The deck of a wet bench lies in two sunken wells. This is the wall at either side of a well; it carries the tanks and lets fumes out. Heights are from the floor.

- Fits between two cross walls 870 mm apart, under a rim at 963.
- Outer face: against a girder 25 thick, 760 to 860. The space above the girder is an exhaust channel.
- Inner face: deck ledge at 862 to 885, deck surface at 900.
- Cross bearers 60 high are welded to the inner face, tops at 847 (bath) and 830 (rinser). Bearers and deck ledge together bring up to 750 N to one wall, for years.
- At least 6000 mm² of opening into the channel, spread along the wall, above the deck.
- HF and HCl vapour and splashes.
- 80 a year.

The wall has two jobs at two heights, so it is kept solid below and slotted above. It is a plate of 12 mm natural PP, 870 x 183 mm, routed in one clamping.

Its foot is at 780. The bath's bearers are welded over their full height and the rinser's over 50 of 60 mm. Below the slots 138 mm stays solid. Even without the girder, 750 N at mid-length gives 750 x 870 / 4 = 163 N·m on 38,000 mm³, about 4 MPa, which PP can bear for years.

Eight slots of 152 x 6 mm stand in two rows, centred at 921 and 942. They give 7200 mm² of opening, and the lowest edge is 18 mm above the deck, clear of drips. Bridges of 25 mm between the slots tie the upper edge to the rest.

The model, in FreeCAD:

```python
"""Well side, drawn flat about its middle: x runs along the wall and y up it; y = 0 is 871.5 above the floor."""

import FreeCAD as App
import Part
from FreeCAD import Vector


def row(middle, pitch, count):
    return [middle + pitch * (k - (count - 1) / 2) for k in range(count)]


LIP = 975
SHEET = 12
WELL = (65, 935)
RIM_Z = LIP - SHEET
SLOT, SLOT_PITCH, SLOT_Z = (152, 6), 177, (921, 942)
WELL_SIDE = (*WELL, 780, RIM_Z)


def slot(u, v, w, h):
    """A slot's outline, w long over its round ends."""
    r = h / 2
    s = w / 2 - r
    return Part.Wire([
        Part.LineSegment(Vector(u - s, v - r, 0), Vector(u + s, v - r, 0)).toShape(),
        Part.Arc(Vector(u + s, v - r, 0), Vector(u + s + r, v, 0), Vector(u + s, v + r, 0)).toShape(),
        Part.LineSegment(Vector(u + s, v + r, 0), Vector(u - s, v + r, 0)).toShape(),
        Part.Arc(Vector(u - s, v + r, 0), Vector(u - s - r, v, 0), Vector(u - s, v - r, 0)).toShape(),
    ])


u0, u1, v0, v1 = WELL_SIDE
u, v = (u0 + u1) / 2, (v0 + v1) / 2
t = SHEET

plate = Part.makeBox(u1 - u0, v1 - v0, t, Vector(u0 - u, v0 - v, 0))
windows = [Part.Face(slot(x - u, z - v, *SLOT)).extrude(Vector(0, 0, t))
           for x in row(sum(WELL) / 2, SLOT_PITCH, 4) for z in SLOT_Z]

result = plate.cut(windows)
Part.show(result)
```
